Each rubber foot of a gym rack is held by two M8 x 16 button-head screws, 60 mm apart along a square floor tube. They come up through a 3 mm steel insert in the foot and the tube's 3 mm bottom wall, and need something to screw into. This piece lies on that wall inside the tube, which is 69 mm wide inside with 3 mm corner radii, and is slid in from the open end 62 mm from the foot's centre. A 13 mm hole in the wall, midway between the screws, gives access for fixing it. It must not turn or drop when a foot is replaced years later. The works needs 2,000 a year.

The tube's wall holds little more than two turns of an M8 thread, so the thread goes into a separate plate of 8 mm S235. After insert and wall, 10 mm of the screw is left: it fills all 8 mm of thread and stands 2 mm out.

The tube's flat floor is 69 - 2 x 3 = 63 mm wide between its corner radii. At 60 mm wide the plate lies flat without riding up on them. It is 100 mm long, which leaves 20 mm beyond each screw, and its corners are rounded to 5 mm.

The outline is laser-cut; the two holes are drilled and tapped, since a thread wants a clean bore. The middle stays solid for a plug weld through the 13 mm hole, so the plate can neither turn nor drop. The threads are masked when the part is coated.

CAD program (FreeCAD, mm):

```python
"""Foot plate."""

import FreeCAD as App
import Part
from FreeCAD import Vector

PLATE = 8
FOOT_L = 100
FOOT_PITCH = 60
FOOT_PLATE_W = 60
FLANGE_R = 5
M8 = 8
FOOT_SCREWS = (-FOOT_PITCH / 2, FOOT_PITCH / 2)

plate = Part.makeBox(
    FOOT_L, FOOT_PLATE_W, PLATE, Vector(-FOOT_L / 2, -FOOT_PLATE_W / 2, 0)
)
corners = [e for e in plate.Edges if e.BoundBox.ZLength > PLATE / 2]
plate = plate.makeFillet(FLANGE_R, corners)

holes = [Part.makeCylinder(M8 / 2, PLATE + 2, Vector(x, 0, -1)) for x in FOOT_SCREWS]
result = plate.cut(holes)
Part.show(result)
```
